Operators start, stop and charge a driverless vehicle at one of its ends, standing in front of it. The top edge there has a niche 450 mm wide, 150 mm high and 122 mm deep, cut into end panel and deck; this part is welded to the end panel, closes the niche and carries the controls. They are a touch panel of 204 x 150 mm with a 176 x 126 mm body and M4 screws on 190 x 138 mm; an emergency stop with a 40 mm head; a key switch, a start button, two brake release buttons and a sounder, all with 29 mm heads; a 64 mm square breaker behind the sheet, with M4 screws on a 48 mm square and an 8 mm shaft through to its handle in front; and a 30 mm charge socket with a 38 mm collar. Stop button and sounder fit 22 mm holes, as do the other buttons. The stop must be easy to hit with a flat hand. Live units lie behind. We build 30 vehicles a year.

A single slope from the niche's lower front edge to its upper back edge faces a standing operator and uses the whole depth. At 50 degrees, a face 185 mm long rises 142 mm and recedes 119 mm, which fits.

One 2 mm DC01 sheet, laser cut, makes the face. Its two ends are bent up as cheeks that close the triangular sides, trimmed level with end panel and deck, so no separate side pieces are needed. The bends have an inside radius of 2 mm and leave about 441 mm of flat width. The part is 449 mm wide over its cheeks: at 450 mm, exactly as wide as the niche, one that is folded slightly wide would not go in. This leaves 0.5 mm a side for the weld to bridge.

The touch panel takes the left half. On the right, the emergency stop sits in the upper corner, with about 26 mm between its head and the nearest button, so a flat hand finds it alone. Breaker, sounder and charge socket lie lower, where a plugged cable hangs clear of the buttons. Button holes are 22.3 mm and the socket's is 30.5 mm, for easy fitting after painting.

CAD program (FreeCAD, mm):

```python
"""Console, drawn with its face lying flat: x to the operator's right from the niche's middle, y up the slope from the face's lower edge, z out of the face.
END_X, DECK_Z, NICHE_LIP and CONSOLE_AT are places on the vehicle, measured from its middle and from the floor."""

import math
import FreeCAD as App
import Part
from FreeCAD import Vector

CLEAR = {2.5: 2.9, 3: 3.4, 4: 4.5, 5: 5.5, 6: 6.6, 8: 9, 10: 11, 12: 13.5, 16: 17.5}
EDGE_BREAK = 0.3  # on the cut edges that a hand meets, of pieces too large or heavy to tumble
X, Y, Z = Vector(1, 0, 0), Vector(0, 1, 0), Vector(0, 0, 1)


def sin(degrees):
    return math.sin(math.radians(degrees))


def cos(degrees):
    return math.cos(math.radians(degrees))


def grid(dx, dy, centre=(0, 0)):
    return [(centre[0] + sx * dx / 2, centre[1] + sy * dy / 2) for sx in (-1, 1) for sy in (-1, 1)]


def holes(d, z0, z1, at):
    return [Part.makeCylinder(d / 2, z1 - z0, Vector(x, y, z0)) for x, y in at]


def polygon(corners, right=X, up=Y):
    """A face through (x, y) or (x, y, radius), measured along right and up."""
    points = [right * c[0] + up * c[1] for c in corners]
    ends, arcs = [], []
    for i, corner in enumerate(corners):
        p = points[i]
        if len(corner) == 2:
            ends.append((p, p))
            arcs.append(None)
            continue
        radius = corner[2]
        back = (points[i - 1] - p).normalize()
        ahead = (points[(i + 1) % len(points)] - p).normalize()
        half = back.getAngle(ahead) / 2
        start = p + back * (radius / math.tan(half))
        end = p + ahead * (radius / math.tan(half))
        middle = p + (back + ahead).normalize() * (radius / math.sin(half) - radius)
        ends.append((start, end))
        arcs.append(Part.Arc(start, middle, end).toShape())
    edges = []
    for i, arc in enumerate(arcs):
        if arc:
            edges.append(arc)
        edges.append(Part.LineSegment(ends[i][1], ends[(i + 1) % len(ends)][0]).toShape())
    return Part.Face(Part.Wire(edges))


def oblong(w, h, r, centre=(0, 0)):
    x, y = centre
    return polygon([(x - w / 2, y - h / 2, r), (x + w / 2, y - h / 2, r), (x + w / 2, y + h / 2, r), (x - w / 2, y + h / 2, r)])


def folded(half, height, t, length):
    """A sheet folded up at both sides, its face's upper side at z = 0; the inside radius of every bend is one thickness."""
    section = [
        (-half, height), (-half, -t, 2 * t), (half, -t, 2 * t), (half, height),
        (half - t, height), (half - t, 0, t), (t - half, 0, t), (t - half, height),
    ]
    return polygon(section, X, Z).extrude(Y * length)


def break_folded_edges(sheet, t):
    """Both sides of a folded sheet, along its cut faces: those that are bounded by its thickness."""
    across = [edge for edge in sheet.Edges if isinstance(edge.Curve, Part.Line) and abs(edge.Length - t) < 1e-3]

    def is_across(edge):
        return any(edge.isSame(other) for other in across)

    cut = [face for face in sheet.Faces if any(is_across(edge) for edge in face.Edges)]
    return sheet.makeChamfer(EDGE_BREAK, [edge for face in cut for edge in face.Edges if not is_across(edge)])


END_X = 700
DECK_Z = 765
SKIN_T = 2
NICHE_HALF = 225
NICHE_LIP = 615
CONSOLE_AT, CONSOLE_SLOPE, CONSOLE_L = (END_X - 3, NICHE_LIP + 2), 50, 185
DISPLAY_AT = (-110, 90)
DISPLAY_CUT = (176, 126)
DISPLAY_SCREWS = grid(190, 138, DISPLAY_AT)
STOP_AT, KEY_AT, START_AT, BUTTON_HOLE = (180, 135), (35, 135), (95, 135), 22.3
WHEEL_RELEASE_AT, ARM_RELEASE_AT = (115, 80), (155, 80)
SOUNDER_AT = (135, 40)  # warns before the vehicle or the arm moves
CHARGE_SOCKET_AT = (190, 45)
CHARGE_SOCKET_D = 30
BREAKER_AT = (45, 55)
BREAKER_SCREWS = grid(48, 48, BREAKER_AT)
CONSOLE_HALF = NICHE_HALF - 0.5  # play on each side, so that a part folded slightly wide still goes into the niche; the weld bridges it


def make_console():
    rise, s, c = DECK_Z - CONSOLE_AT[1], sin(CONSOLE_SLOPE), cos(CONSOLE_SLOPE)
    out = END_X - CONSOLE_AT[0]
    cheek = [(0, -SKIN_T), (0, out / s), (rise * s - out * c, rise * c + out * s), (CONSOLE_L, (rise - CONSOLE_L * s) / c), (CONSOLE_L, -SKIN_T)]
    envelope = polygon(cheek, Y, Z)
    envelope.translate(X * -NICHE_HALF)
    console = folded(CONSOLE_HALF, 100, SKIN_T, CONSOLE_L).common(envelope.extrude(X * (2 * NICHE_HALF)))
    display = oblong(DISPLAY_CUT[0] + 1, DISPLAY_CUT[1] + 1, 2, DISPLAY_AT)
    console = console.cut(display.extrude(Z * -SKIN_T))
    console = break_folded_edges(console, SKIN_T)
    cuts = holes(CLEAR[4], -SKIN_T, 0, DISPLAY_SCREWS)
    cuts += holes(BUTTON_HOLE, -SKIN_T, 0, [STOP_AT, KEY_AT, START_AT, WHEEL_RELEASE_AT, ARM_RELEASE_AT, SOUNDER_AT, BREAKER_AT])
    cuts += holes(CHARGE_SOCKET_D + 0.5, -SKIN_T, 0, [CHARGE_SOCKET_AT])
    cuts += holes(CLEAR[4], -SKIN_T, 0, BREAKER_SCREWS)
    return console.cut(cuts)


result = make_console()
Part.show(result)
```
